This cover closes the belt side of a robot's wrist. It also lets four air and signal ports through, so that the cover itself carries no line. Angled fittings are screwed into the ports from outside; once they are unscrewed, the cover lifts off.

Datum: the wrist's tilt axis on the machined seat; y toward the gripper, z outward. Seat outline: radius 49.5 mm at the origin, 43 mm at y = -153, joined by tangents; the opening lies 10 mm inside it. Nine M4 threads, 8 mm deep, are spaced evenly on a line 5 mm inside the outline, the first at the front tip.

On the axis a pulley hub of 20 mm diameter stands 6 mm proud of the seat. At y = -150 a valve manifold reaches z = 10. It carries a foam gasket of 51.5 × 15.5 mm, to be set to 1.4 mm, and four round bosses of 9 mm at x = ±6 and ±18, which end at z = 14.4.

The seat's own foam gasket also sets to 1.4 mm. Oily air; 2,000 a year.

Two heights are given, and both must come right in one moulding. The manifold's gasket needs the cover's inside at z = 10 + 1.4 = 11.4. The bosses should end flush with the outside, at 14.4. That fixes the wall at 3 mm and the height at 13 mm above the set gasket. The pulley hub then has 5.4 mm of air.

The top must be flat where it presses on the manifold. The edge rounding takes up about 15 mm on the inside, which at the narrow end leaves a flat of about 28 mm radius, enough for the 51.5 mm long gasket. Four 10 mm holes pass the bosses with 0.5 mm all round.

PC-ABS suits a white shell that gets knocked. A 1.2 mm lip lands on the casting and sets the main gasket, while a 1.8 mm rib presses it beside the opening. The nine screw wells have 3 mm floors and open through the rim, since the threads lie close to the edge.

The part in CadQuery (millimetres):

```python
"""Wrist belt cover."""

import math
import cadquery as cq

CLEAR = {3: 3.4, 4: 4.5, 5: 5.5, 6: 6.6, 8: 9, 10: 11}
FOAM_SET = 1.4
LIP = 1.2
COVER_WALL, CROWN, SEAL_RIB, SCREW_WELL = 3, 17, (1.8, 0.3), (3.8, 2)  # the moulded covers: wall, and how far in they round off; the rib on the gasket, and its way to the window; radius and wall round a screw
WRIST_PAD = (49.5, 43, 153)
WRIST_RIM = 10
WRIST_COVER_H = 13
WRIST_COVER_SCREWS = 9
WRIST_FLOOR = 3
PORTS = (18, 6, -6, -18)
PORTS_AT = 150
PORT_BOSS = 9


def sin(angle):
    return math.sin(math.radians(angle))


def cos(angle):
    return math.cos(math.radians(angle))


def tan(angle):
    return math.tan(math.radians(angle))


def pear(z, r1, c1, r2, c2):
    """Two circles and the tangents between them, at height z."""
    a, b = cq.Vector(*c1), cq.Vector(*c2)
    along = (b - a).normalized()
    across = cq.Vector(-along.y, along.x)
    lean = (r1 - r2) / (b - a).Length
    p = along * lean + across * math.sqrt(1 - lean**2)
    q = along * lean - across * math.sqrt(1 - lean**2)
    start, line_end = a + q * r1, b + p * r2
    return (
        cq.Workplane("XY", origin=(0, 0, z))
        .moveTo(start.x, start.y)
        .threePointArc(a - along * r1, a + p * r1)
        .lineTo(line_end.x, line_end.y)
        .threePointArc(b + along * r2, b + q * r2)
        .close()
        .val()
    )


def tapered(outline, start, end, draft=1):
    """A drafted block. outline(z, more) is its section, so much larger all round than at the start."""
    sections = [outline(z, abs(z - start) * tan(draft)) for z in (start, end)]
    return cq.Workplane(obj=cq.Solid.makeLoft(sections, True))


def rim_spots(r1, r2, span, count):
    """Screw spots spread evenly round a cover's rim, from the tip of its larger end; the cover runs along -y."""
    lean = math.asin((r1 - r2) / span)
    large = r1 * (math.pi / 2 + lean)
    flat = span * math.cos(lean)
    small = r2 * (math.pi / 2 - lean)
    half = large + flat + small
    spots = []
    for k in range(count):
        way = 2 * half * k / count
        side = 1 if way <= half else -1
        way = min(way, 2 * half - way)
        if way <= large:
            x, y = r1 * math.sin(way / r1), r1 * math.cos(way / r1)
        elif way <= large + flat:
            t = (way - large) / flat
            r = r1 + (r2 - r1) * t
            x, y = r * math.cos(lean), -r * math.sin(lean) - span * t
        else:
            angle = (half - way) / r2
            x, y = r2 * math.sin(angle), -span - r2 * math.cos(angle)
        spots.append((side * x, y))
    return spots


WRIST_SPOTS = rim_spots(WRIST_PAD[0] - WRIST_RIM / 2, WRIST_PAD[1] - WRIST_RIM / 2, WRIST_PAD[2], WRIST_COVER_SCREWS)


def cover_outline(z, inset):
    r1, r2, span = WRIST_PAD
    return pear(z, r1 - inset, (0, 0), r2 - inset, (0, -span))


def screw_notch(z, spot, r):
    """Round a screw, and open to the cover's edge."""
    x, y = spot
    out = cq.Vector(x, y - min(max(y, -WRIST_PAD[2]), 0)).normalized() * 14
    return pear(z, r, spot, r, (x + out.x, y + out.y))


def crown(wall=0):
    """A cover's outside, or its inside behind the wall."""
    levels = [((WRIST_COVER_H - wall) * sin(a) / sin(80), wall + (CROWN - wall) * (1 - cos(a))) for a in (0, 20, 40, 60, 80)]
    return cq.Workplane(obj=cq.Solid.makeLoft([cover_outline(z, inset + z * tan(2)) for z, inset in levels]))


def cover_room():
    """What the mould's core leaves free: all but the rib that presses the gasket, and the walls round the screws."""
    (rib, way_in), (r, wall) = SEAL_RIB, SCREW_WELL
    outer = tapered(lambda z, more: cover_outline(z, WRIST_RIM - way_in - rib - more), 0, WRIST_COVER_H)
    inner = tapered(lambda z, more: cover_outline(z, WRIST_RIM - way_in + more), 0, WRIST_COVER_H)
    room = crown(COVER_WALL).cut(outer.cut(inner))
    for spot in WRIST_SPOTS:
        room = room.cut(tapered(lambda z, more: screw_notch(z, spot, r + wall + more), 0, WRIST_COVER_H))
    return room


def make_wrist_belt_cover():
    """Its z = 0 lies on the set gasket, 1.4 above the machined seat; x and y are the brief's."""
    # A moulded cover of even wall, with sunk screws and a lip round its gasket.
    lip = (
        cq.Workplane("XY", origin=(0, 0, -FOAM_SET))
        .newObject([cover_outline(-FOAM_SET, 0), cover_outline(-FOAM_SET, LIP)])
        .toPending()
        .extrude(FOAM_SET)
    )
    cover = crown().cut(cover_room()).union(lip)
    for spot in WRIST_SPOTS:
        cover = cover.cut(tapered(lambda z, more: screw_notch(z, spot, SCREW_WELL[0] + more), WRIST_FLOOR, WRIST_COVER_H + 1))
    screws = cq.Workplane("XY").pushPoints(WRIST_SPOTS).circle(CLEAR[4] / 2).extrude(WRIST_FLOOR)
    ports = (
        cq.Workplane("XY", origin=(0, 0, WRIST_COVER_H - COVER_WALL))
        .pushPoints([(x, -PORTS_AT) for x in PORTS])
        .circle((PORT_BOSS + 1) / 2)
        .extrude(COVER_WALL)
    )
    return cover.cut(screws).cut(ports)


result = make_wrist_belt_cover()
```
